Design the robot's half of a manual tool changer that carries a 3 kg sander; 500 a year.

Datum: flange face and axis. Angles run anticlockwise seen from the robot, from the flange's pin.
- Flange: ISO 9409-1-63-4-M6, 40 mm pilot, 6 mm pin, screws at 45° and every 90°.
- Tool plate: 74 mm, seating 16 mm down, with a 16 mm stud 17 mm high and two 6 mm pins 7 mm high at radius 27 mm, 110° and 270°.
- Catch: 6 mm rod along 244°, 10.5 mm down, in two bushes 8 mm outside and 10 mm long, from radius 9 mm. Shut, its 8.6 mm head starts at radius 32.6 mm.
- Lever: 5 mm pin at radius 54.5 mm, 242°; hand-worked, 6 to 19 mm down. Its hub reaches 8.5 mm from the pin; shut, its tip is at radius 63 mm, 328°.
- Plate under it: 19.2 to 23.5 mm down, its straight inner edge 39 mm off axis; two 8 mm bosses at radius 45 mm, 227° and 257°, rise to 13.2 mm down and take M5 countersunk screws from the flange side.
- Lever's spring ball: M6 case at 45 mm, 281°, over a 6 mm wide tongue on the lever, 16 to 19 mm down.

Loads: 1 kN clamping, 100 N acting 168 mm off axis. Keep it light.

Nearly every face locates something, so I mill it from 6061-T6 plate and anodise it. The disc is 102 mm across and 23.5 mm high, with a lobe that carries the top of the lever's pin.

The stud needs 17.5 mm of depth, but only 16 mm lies between seat and flange face. Its bore therefore runs 1.5 mm up into the pilot, which is 5.5 mm high and keeps a 4 mm roof.

The flange screws go in from below, under the tool plate, with 6 mm of metal under their heads. The catch's bore passes one of their counterbores and leaves about 1 mm of wall.

Two curved pockets, 8 mm wide and 18 mm deep, take out about 57 g and leave 3 mm of rim. A shallow notch in the rim lets a finger behind the lever, and both rim edges have a 0.4 mm chamfer for the hand.

The model, in build123d:

```python
"""Changer body. Z = 0 is its underside and the flange face lies at Z = 23.5, with the robot above. X points at the lever's pin, the brief's 242°."""

from math import acos, atan2, cos, degrees, dist, radians, sin
from build123d import *

BRACKET_Z = 121
PLAY = 0.04  # slip and running fits, taken off the shaft
PIN_PRESS = 0.02  # the flange's pin and the catch's bushes in their reamed holes
EDGE = 0.4  # lead-in on shaft ends and bores
UP = (Align.CENTER, Align.CENTER, Align.MIN)
DOWN = (Align.CENTER, Align.CENTER, Align.MAX)
M6 = (6, 1)
PLATE_HOLE = 6.6
LOBE_ANGLE, CHANGER_Z, CHANGER_D, CHANGER_H = -118, BRACKET_Z + 0.5, 102, 23.5
PILOT_D, PILOT_H, WRIST_R, DOWEL_D, DOWEL_DEPTH, WRIST_GRIP, WRIST_HEAD_D = 40, 5.5, 31.5, 6, 7, 6, 10.5
RIM_BREAK = 0.4  # chamfer on both edges of the rim, where the hand works the lever
PIVOT_X, PIVOT_D, LOBE_R, LOBE_SPREAD = 54.5, 5, 8, 21
NOTCH_ANGLE, NOTCH_R, NOTCH_DEPTH, NOTCH_ROUND = 80, 24, 4, 5
DETENT_R, DETENT_ANGLE = 45, 39
SPARE_HOLES = [(DETENT_R, DETENT_ANGLE, 9.5, M6[0]), (45, 193, 9.5, 5.5), (47, -37, 5.5, 3.4)]  # radius, angle, counterbore, hole; the first holds the detent
SPARE_DEPTH, WAY_W, WAY_FROM, WAY_TO, WAY_DEPTH, DIMPLE_D = 5, 5.5, 24, 33, 2.5, 4.5
LIGHT_R, LIGHT_W, LIGHT_DEPTH, LIGHT_ARCS = 44, 8, 18, [(102, 178), (208, 308)]  # lightening pockets from below
TOOL_PLATE_D, TOOL_PLATE_T = 74, 8
TOOL_DOWEL_R = 27
TOOL_DOWEL_ANGLES = (110, 270)
CEILING = BRACKET_Z + TOOL_PLATE_T - CHANGER_Z
STUD_D = 16
STUD_H = 17
CATCH_Z = 13
CATCH_D = 6
CATCH_ANGLE, CATCH_WAY_D, CATCH_WAY_X, LINER_X = 2, 9, 32, 9  # the way is turned aside to clear a wrist screw
LINER = (CATCH_D, 8, 10)  # ISO 3547
DETENT_HEADING = 35
DETENT_ROOM = 8
POCKET_X, POCKET_W, POCKET_R = 45.7, 17, 3.2
LEVER_Z = 4.5
LEVER_H = 13
LEVER_GAP = 0.2
TAIL_H = 3
PIVOT_PLATE_X, PIVOT_SCREW_R, PIVOT_SCREW_ANGLE, PIVOT_HOLE, PIVOT_BOSS_D, PIVOT_BOSS_Z = 39, 45, 15, 5.5, 8, 10.3
PIVOT_PLATE_T, LOBE_Z = LEVER_Z - LEVER_GAP, LEVER_Z + LEVER_H + LEVER_GAP


def polar(r, angle, about=(0, 0)):
    return (about[0] + r * cos(radians(angle)), about[1] + r * sin(radians(angle)))


def contour(*rows, start=0.0, bore=False):
    """A turned outline as (radius, z), rising from start. A row is (diameter, z where it ends[, chamfer]); two diameters make a cone."""
    corners, z = [], start
    for d, end, *edge in rows:
        first, last = d if isinstance(d, tuple) else (d, d)
        size = edge[0] if edge else EDGE * (first == last)
        corners += [(first / 2, z, size), (last / 2, end, size)]
        z = end
    side, points = -1 if bore else 1, []
    for k, (r, z, size) in enumerate(corners):
        beside = k + 1 if k % 2 else k - 1
        step = side * (r - corners[beside][0]) if 0 <= beside < len(corners) else r
        size = min(size, step if step < 1.3 else 0.8 * step)
        if size > 0.05:
            points += [(r, z - size), (r - side * size, z)] if k % 2 else [(r - side * size, z), (r, z + size)]
        else:
            points.append((r, z))
    return [p for k, p in enumerate(points) if k == 0 or dist(p, points[k - 1]) > 1e-6]


def half_section(outside, inside=(), plane=Plane.XZ):
    """The section between two contours. A bore that stops short of an end is blind."""
    low, high = outside[0][1], outside[-1][1]
    inside = list(inside)
    if not inside or inside[0][1] > low + 1e-6:
        inside = [(0, low)] + ([(0, inside[0][1])] if inside and inside[0][0] else []) + inside
    if inside[-1][1] < high - 1e-6:
        inside += ([(0, inside[-1][1])] if inside[-1][0] else []) + [(0, high)]
    with BuildSketch(plane) as section:
        with BuildLine():
            Polyline(*outside, *reversed(inside), close=True)
        make_face()
    return section.sketch


RIM_R = CHANGER_D / 2
WRIST_SCREWS = [polar(WRIST_R, 45 + 90 * k - LOBE_ANGLE) for k in range(4)]
WRIST_DOWEL = polar(WRIST_R, -LOBE_ANGLE)
WAY_ANGLES = [angle - LOBE_ANGLE for angle in (90, 180, 270)]
DIMPLES = [polar(WAY_FROM, angle - LOBE_ANGLE) for angle in (0, 45, 135, 225, 315)]
TOOL_DOWEL_HOLES = [polar(TOOL_DOWEL_R, angle - LOBE_ANGLE) for angle in TOOL_DOWEL_ANGLES]
DETENT, LUG_Z = polar(DETENT_R, DETENT_ANGLE), LEVER_Z + TAIL_H
PLUNGER_Z = LUG_Z + LEVER_GAP
CATCH_AXIS = Plane((0, 0, CATCH_Z), x_dir=(0, 0, -1), z_dir=(*polar(1, CATCH_ANGLE), 0))
PIVOT_SCREWS = [polar(PIVOT_SCREW_R, side * PIVOT_SCREW_ANGLE) for side in (-1, 1)]
CSK_M5 = 11.2  # ISO 10642
PLATE_SEAT_D, STUD_SEAT_Z = TOOL_PLATE_D + 0.6, CEILING + STUD_H + 0.5
CHANGER_INSIDE = contour((PLATE_SEAT_D, CEILING), (STUD_D, STUD_SEAT_Z), (STUD_D, STUD_SEAT_Z, 0), bore=True)


def lobe_outline():
    foot = polar(RIM_R, LOBE_SPREAD)
    touch = degrees(atan2(foot[1], foot[0] - PIVOT_X) - acos(LOBE_R / dist(foot, (PIVOT_X, 0))))
    nose = [polar(LOBE_R, angle, (PIVOT_X, 0)) for angle in (-touch, 0, touch)]
    with BuildSketch() as lobe:
        with BuildLine():
            Polyline(nose[2], foot, (PIVOT_PLATE_X, foot[1]), (PIVOT_PLATE_X, -foot[1]), (foot[0], -foot[1]), nose[0])
            ThreePointArc(*nose)
        make_face()
    return lobe.sketch


def changer_outline(lobed):
    with BuildSketch() as outline:
        Circle(RIM_R)
        with Locations(polar(RIM_R - NOTCH_DEPTH + NOTCH_R, NOTCH_ANGLE)):
            Circle(NOTCH_R, mode=Mode.SUBTRACT)
        fillet(outline.vertices().filter_by(lambda v: v.Y > RIM_R / 2), NOTCH_ROUND)
        if lobed:
            add(lobe_outline())
            fillet(outline.vertices().filter_by(lambda v: abs(v.X - polar(RIM_R, LOBE_SPREAD)[0]) < 0.01), 10)
        else:
            with Locations((POCKET_X, 0)):
                RectangleRounded(20, POCKET_W, POCKET_R, align=(Align.MIN, Align.CENTER), mode=Mode.SUBTRACT)
    return outline.sketch


def light_pocket(first, last):
    middle = Edge.make_three_point_arc(*[polar(LIGHT_R, angle) for angle in (first, (first + last) / 2, last)])
    with BuildSketch() as pocket:
        SlotArc(middle, LIGHT_W)
    return pocket.sketch


def detent_room():
    """The tongue's pocket. It flares, as the lever goes in along the catch's way and opens about its pivot."""
    sides = [(CATCH_ANGLE, -90), (DETENT_HEADING + 25, 90)]
    with BuildSketch() as room:
        with BuildLine():
            first, last = [polar(DETENT_ROOM / 2, heading + turn, DETENT) for heading, turn in sides]
            Polyline(first, polar(2 * DETENT_ROOM, sides[0][0], first), polar(2 * DETENT_ROOM, sides[1][0], last), last)
            RadiusArc(last, first, -DETENT_ROOM / 2)
        make_face()
    return room.sketch


with BuildPart() as body:
    extrude(changer_outline(False), LOBE_Z)
    extrude(Plane.XY.offset(LOBE_Z) * changer_outline(True), CHANGER_H - LOBE_Z)
    levels = body.edges().group_by(Axis.Z)
    chamfer(levels[0] + levels[-1], RIM_BREAK)
    revolve(half_section(contour((PILOT_D - PLAY, CHANGER_H + PILOT_H), start=CHANGER_H - 1)), Axis.Z)
    # from below: the seats of tool plate, stud, dowels and pivot plate
    revolve(half_section(CHANGER_INSIDE), Axis.Z, mode=Mode.SUBTRACT)
    with Locations(*TOOL_DOWEL_HOLES):
        Cylinder((DOWEL_D + 0.1) / 2, CEILING + DOWEL_DEPTH + 1, align=UP, mode=Mode.SUBTRACT)
        with Locations((0, 0, CEILING)):
            Cone(DOWEL_D / 2 + 0.55, DOWEL_D / 2, 0.55, align=UP, mode=Mode.SUBTRACT)
    extrude(detent_room(), PLUNGER_Z, dir=(0, 0, 1), mode=Mode.SUBTRACT)
    with Locations((PIVOT_PLATE_X - 0.3, 0)):
        Box(CHANGER_D, CHANGER_D, PIVOT_PLATE_T, align=(Align.MIN, Align.CENTER, Align.MIN), mode=Mode.SUBTRACT)
    with Locations(*PIVOT_SCREWS):
        Cylinder(PIVOT_BOSS_D / 2, PIVOT_BOSS_Z + 0.5, align=UP, mode=Mode.SUBTRACT)
    with Locations(*WRIST_SCREWS):
        Cylinder(WRIST_HEAD_D / 2, CHANGER_H - WRIST_GRIP, align=UP, mode=Mode.SUBTRACT)
        Hole(PLATE_HOLE / 2)
    for first, last in LIGHT_ARCS:
        extrude(light_pocket(first, last), LIGHT_DEPTH, dir=(0, 0, 1), mode=Mode.SUBTRACT)
    # the catch's way
    for d, start in ((CATCH_D + 0.4, 0), (LINER[1] - PIN_PRESS, LINER_X), (CATCH_WAY_D, CATCH_WAY_X)):
        with Locations(CATCH_AXIS.offset(start)):
            Cylinder(d / 2, RIM_R - start, align=UP, mode=Mode.SUBTRACT)
    # from above
    with Locations((PIVOT_X, 0)):
        Hole(PIVOT_D / 2)
    with Locations(*[(*at, CHANGER_H) for at in PIVOT_SCREWS]):
        CounterSinkHole(PIVOT_HOLE / 2, CSK_M5 / 2, counter_sink_angle=90)
    for r, angle, head, hole in SPARE_HOLES:
        with Locations((*polar(r, angle), CHANGER_H)):
            CounterBoreHole(hole / 2, head / 2, SPARE_DEPTH)
    with Locations((*WRIST_DOWEL, CHANGER_H)):
        Cylinder((DOWEL_D - PIN_PRESS) / 2, DOWEL_DEPTH, align=DOWN, mode=Mode.SUBTRACT)
    with BuildSketch(Plane.XY.offset(CHANGER_H)):
        for angle in WAY_ANGLES:
            with Locations(polar((WAY_FROM + WAY_TO) / 2, angle)):
                SlotCenterToCenter(WAY_TO - WAY_FROM, WAY_W, rotation=angle)
        with Locations(*DIMPLES):
            Circle(DIMPLE_D / 2)
    extrude(amount=-WAY_DEPTH, mode=Mode.SUBTRACT)

result = body.part
```
